A small sailing drone carries its weather station on a pole at the stern. The pole's foot is bolted to a deck of 3.5 mm ASA, which is too thin to hold it alone. Design the reinforcement under the deck.

Datum: the pole's axis, on the deck's flat underside.

- Pole foot above: three M5 bolts on a 45 mm circle, the first straight ahead. Their nuts sit on 10 mm washers under your part.
- A cable plug of 15 mm diameter hangs down on the axis, and is screwed on by hand from below.
- Load: about 20 N m in any direction, when a breaking sea hits pole and station.
- The deck's underside is flat for 62 mm aft, 100 mm forward and 90 mm to each side.
- Damp salt air, -15 to 45 °C.
- 8 a year.

The load is a tilting moment on a thin skin, so the part has to spread it towards the deck's stiff sloped edges. I make it a plate 116 mm long and 176 mm across, which uses nearly all the flat width.

At 6 mm thick and bonded over its whole face, it makes 9.5 mm with the deck. That is (9.5 / 3.5)³ = 20 times as stiff in bending as the deck alone.

ASA matches the deck, so both grow alike with heat and one adhesive suits both. The plate is routed from sheet, with 12 mm corner radii.

The centre hole is 30 mm. It leaves 7.5 mm round the plug, and still keeps 2.5 mm of plate inside each washer's edge. The bolt holes are 5.5 mm.

The part in build123d (millimetres):

```python
"""Deck doubler. Spreads the weather mast's leverage out to the deck's edges.

x runs forward and z up, from the pole's axis on the plate's lower face: the deck's underside, the brief's datum, is at z = 6.
"""

import math
from build123d import *

POLE_FOOT_PCD = 45
DOUBLER, DOUBLER_HOLE = (116, 176, 6), 30  # under the deck
CLEAR = {3: 3.4, 4: 4.5, 5: 5.5, 8: 8.5, 10: 11, 12: 12.5, 20: 20.5}  # clearance holes
UNDER_Z = (Align.CENTER, Align.CENTER, Align.MAX)


def sind(angle):
    return math.sin(math.radians(angle))


def cosd(angle):
    return math.cos(math.radians(angle))


def on_circle(diameter, count, start=0):
    return [(diameter / 2 * cosd(start + 360 * k / count), diameter / 2 * sind(start + 360 * k / count)) for k in range(count)]


def bore(places, diameter, depth):
    """Holes that go down the z axis of each place, in the part that is being built."""
    with Locations(*places):
        Cylinder(diameter / 2, depth, align=UNDER_Z, mode=Mode.SUBTRACT)


with BuildPart() as doubler:
    with BuildSketch():
        RectangleRounded(*DOUBLER[:2], 12)
        Circle(DOUBLER_HOLE / 2, mode=Mode.SUBTRACT)
    extrude(amount=DOUBLER[2])
    bore([(x, y, DOUBLER[2]) for x, y in on_circle(POLE_FOOT_PCD, 3)], CLEAR[5], DOUBLER[2])

result = doubler.part
```
